Two equal cheeks stand 57.5 mm apart on a robot's rear deck and hold a folding camera mast, a 57.15 mm tube, between them. From the mast's M8 pivot, backwards and upwards in mm: the deck is at -110.3, with a foot block tapped M6 at (-8, -100.3) and (24, -100.3); a 10 mm locking pin goes at (-33.6, 66) with the mast upright and at (-34, 33.6) with it folded forward; M6 screws carry its stops at (34.9, 45) and (-34, -34.9); a radio between the cheeks needs M5 screws at (76, 33) and (76, 113), a camera bar one at (128, 87), and an aerial bracket outside M5 threads at (-12, 65) and (18, 65), with leads to the radio's rear. Bumps on stairs put up to 95 N m on the mast, shared by both cheeks, in all weathers; 80 are made a year.

Every neighbour is bolted through from the side, so a flat plate carries them all. It is laser-cut from 6.35 mm 6061, drilled in a jig and painted black. Both cheeks have all the holes, so one part serves left and right.

The outline follows the hole pattern: 100 mm wide at the foot, then stepping back and up round the radio and the camera bar. A window behind the radio lets the aerials' leads in.

With the mast upright, 95 N m on the stop 45 mm above the pivot is 2.1 kN, or about 1.05 kN a cheek. On a 6 mm screw that bears 1,050 / (6 × 6.35) = 28 MPa. Folded is worse, as stop and pin then act only 34 mm from the pivot: 95 N m is 2.8 kN, or 1.4 kN a cheek, and the stop's screw bears 1,400 / (6 × 6.35) = 37 MPa. 6061-T6 yields at about 275.

The stops' holes are 6.1, close on their screws, so the mast can't push its stop aside and lean. The pivot has 0.1 mm of play and the pin 0.15.

CAD program (build123d, mm):

```python
"""Mast cheek."""

import math
from functools import cache
from build123d import *

CUT = Mode.SUBTRACT
UP = (0, 0, 1)
CENTRE = [(0, 0)]


def grid(xs, ys):
    return [(x, y) for x in xs for y in ys]


def shifted(points, dx, dy):
    return [(x + dx, y + dy) for x, y in points]


def at_z(z, points):
    return [(x, y, z) for x, y in points]


T5 = 4.76
T6 = 6.35
T8 = 7.94
CLEAR = {3: 3.4, 4: 4.5, 5: 5.5, 6: 6.6, 8: 9, 10: 11}
MAST_PIVOT_Z = 345
WALL_TOP = 222
RIM_TOP = WALL_TOP + T8
REAR_DECK_TOP = RIM_TOP + T5
MAST_TUBES = {"Lower": (57.15, 3.175, 320, 665), "Middle": (44.45, 2.1, 615, 940), "Upper": (34.925, 2.1, 900, 1255)}
FOOT_Y = REAR_DECK_TOP - MAST_PIVOT_Z
FOOT_HIGH = 20
FOOT_SIDE_SCREWS = (-8, 24)
MAST_R = MAST_TUBES["Lower"][0] / 2
LOCK_PIN_D = 10
MAST_STOPS = [(MAST_R + T6, 45), (-34, -MAST_R - T6)]
MAST_STOP_HOLE = 6.1  # a stop's screw fits cheeks and stop closely, so that the mast can't push it aside
MAST_PIN, FOLDED_PIN = (-MAST_R - LOCK_PIN_D / 2, 66), (-34, MAST_R + LOCK_PIN_D / 2)  # the pin locks the mast upright, or folded
RADIO_AT = (76, 73)
RADIO_SCREWS = [(0, -40), (0, 40)]
TAIL_BAR_AT = (128, 87)
AERIAL_SCREWS = grid((-12, 18), (65,))


def outline(*corners):
    """A polygon through (x, y) or (x, y, corner radius)."""
    points, turns = [Vector(c[0], c[1]) for c in corners], []
    for k, p in enumerate(points):
        r = corners[k][2] if len(corners[k]) > 2 else 0
        a, b = (points[k - 1] - p).normalized(), (points[(k + 1) % len(points)] - p).normalized()
        half = math.acos(a.dot(b)) / 2
        turns.append((p + a * (r / math.tan(half)), p + (a + b).normalized() * (r / math.sin(half) - r), p + b * (r / math.tan(half))) if r else (p, None, p))
    return traced(turns)


def traced(turns):
    """A face inside arcs (start, middle, end) and the straight lines between them."""
    edges = []
    for (start, middle, end), (following, _, _) in zip(turns, turns[1:] + turns[:1]):
        if middle is not None:
            edges.append(Edge.make_three_point_arc(start, middle, end))
        if (following - end).length > 1e-5:
            edges.append(Edge.make_line(end, following))
    face = Face(Wire(edges))
    return Sketch([face if face.normal_at().Z > 0 else -face])


def slab(sketch, z0, z1, mode=Mode.ADD):
    """A sketch in x, y, extruded from z0 to z1."""
    extrude(Plane.XY.offset(z0) * sketch, z1 - z0, dir=UP, mode=mode)


def rods(d, points, way, length, mode=Mode.ADD):
    with Locations(*[Plane(p, z_dir=way) for p in points]):
        Cylinder(d / 2, length, align=(Align.CENTER, Align.CENTER, Align.MIN), mode=mode)


def holes(d, points, way, depth):
    rods(d, points, way, depth, CUT)


@cache
def make_mast_cheek():
    with BuildPart() as part:
        slab(outline((-45, FOOT_Y), (55, FOOT_Y), (60, -50, 20), (146, 23, 10), (146, 105, 10), (100, 135, 8), (45, 135, 8), (25, 95, 12), (-45, 95, 10)), 0, T6)
        slab(outline((110, 9, 4), (136, 31, 4), (136, 67, 4), (110, 67, 4)), 0, T6, CUT)
        holes(8.1, at_z(0, CENTRE), UP, T6)
        holes(LOCK_PIN_D + 0.1, at_z(0, [MAST_PIN, FOLDED_PIN]), UP, T6)
        holes(MAST_STOP_HOLE, at_z(0, MAST_STOPS), UP, T6)
        holes(CLEAR[6], at_z(0, grid(FOOT_SIDE_SCREWS, (FOOT_Y + FOOT_HIGH / 2,))), UP, T6)
        holes(CLEAR[5], at_z(0, shifted(RADIO_SCREWS, *RADIO_AT) + [TAIL_BAR_AT]), UP, T6)
        holes(5, at_z(0, AERIAL_SCREWS), UP, T6)
    return part.part


result = make_mast_cheek()
```
